Conductor that carries 100 A at 12 V through the top of an instrument's case, from a cable outside to one inside.

- It stands in a plastic insulator, 16 mm high with a 10.2 mm bore, on a 2 mm steel sheet. It mustn't touch the sheet. The insulator's spigot lines the hole in the sheet, and two flats on it keep the insulator from turning.
- Under the sheet come, in order: an insulating washer 5 mm thick, an M10 thin nut of 5 mm, a cable lug of 2.5 mm, a washer of 2 mm and an M10 nut of 8.4 mm.
- Those nuts are tightened from inside the case, where the outer end can't be held. The bolt must not turn.
- Outside, the user screws on a cable lug with an M6 screw, and needs a hold for a 17 mm spanner.
- It must stay cool at 100 A without a break.
- Dry laboratory air. Each instrument has two, which makes 60 a year.

At 100 A the bolt must add almost no heat, and both cables must come off again. Brass conducts well enough. Between the two lugs lie 34 mm of about 55 mm² section, so 6.6e-8 x 0.034 / 55e-6 = 0.04 mΩ, or 0.4 W. C360 turns and threads quickly.

The parts below the head stack up to 16 + 2 + 5 + 5 + 2.5 + 2 + 8.4 = 40.9 mm. The shank is 44 mm long, so the last nut is fully engaged, and its lower 24 mm are threaded M10.

Under the head a 12 mm neck is knurled to 10.4 mm and pressed into the 10.2 mm bore. It holds the bolt while the nuts are tightened from inside.

The head is a hexagon, 17 mm across flats and 6 mm high. An M6 hole 14 mm deep takes the outer lug's screw, and the spanner on the hexagon keeps that torque off the knurl.

CAD program (build123d, mm):

```python
"""Terminal bolt. Its knurled neck is pressed into the insulator."""

import math
from build123d import *

def sin(degrees):
    return math.sin(math.radians(degrees))


def cos(degrees):
    return math.cos(math.radians(degrees))


def polar(radius, angle, centre=(0, 0)):
    return (centre[0] + radius * cos(angle), centre[1] + radius * sin(angle))


TERMINAL_KNURL = (10.4, 12)
UP = (0, 0, 1)
DOWN = (0, 0, -1)
STANDING = (Align.CENTER, Align.CENTER, Align.MIN)


def outline(points, plane=Plane.XY):
    """A polygon on a plane; a third number rounds that corner."""
    plain = [p[:2] for p in points]
    clockwise = sum(a[0] * b[1] - a[1] * b[0] for a, b in zip(plain, plain[1:] + plain[:1])) < 0
    with BuildSketch(plane) as sketch:
        Polygon(*(plain[::-1] if clockwise else plain), align=None)
        for u, v, radius in (p for p in points if len(p) == 3 and p[2]):
            fillet(sketch.vertices().sort_by_distance((u, v, 0))[0], radius)
    return sketch.sketch


def turned(*profile, mode=Mode.ADD):
    """Revolves a profile of (diameter, z) about z."""
    revolve(outline([(d / 2, *rest) for d, *rest in profile], Plane.XZ), Axis.Z, mode=mode)


def rod(d, length, at=(0, 0, 0), along=UP, mode=Mode.ADD):
    with Locations(Plane(at, z_dir=along)):
        Cylinder(d / 2, length, align=STANDING, mode=mode)


def drill(d, depth, at=(0, 0, 0), along=UP):
    rod(d, depth, at, along, Mode.SUBTRACT)


def hexagon(flats, z0, z1, mode=Mode.ADD):
    extrude(outline([polar(flats / 2 / cos(30), 60 * k) for k in range(6)], Plane.XY.offset(z0)), z1 - z0, mode=mode)


knurl, neck = TERMINAL_KNURL
with BuildPart() as bolt:
    hexagon(17, 0, 6)
    turned((0, 0), (20, 0), (20, 5.1), (17, 6), (0, 6), mode=Mode.INTERSECT)
    turned((0, 0), (knurl, 0), (knurl, -neck), (10, -neck - 1), (10, -43), (8, -44), (0, -44))
    drill(6, 14, (0, 0, 6), DOWN)  # M6 for the outer cable lug

result = bolt.part
```
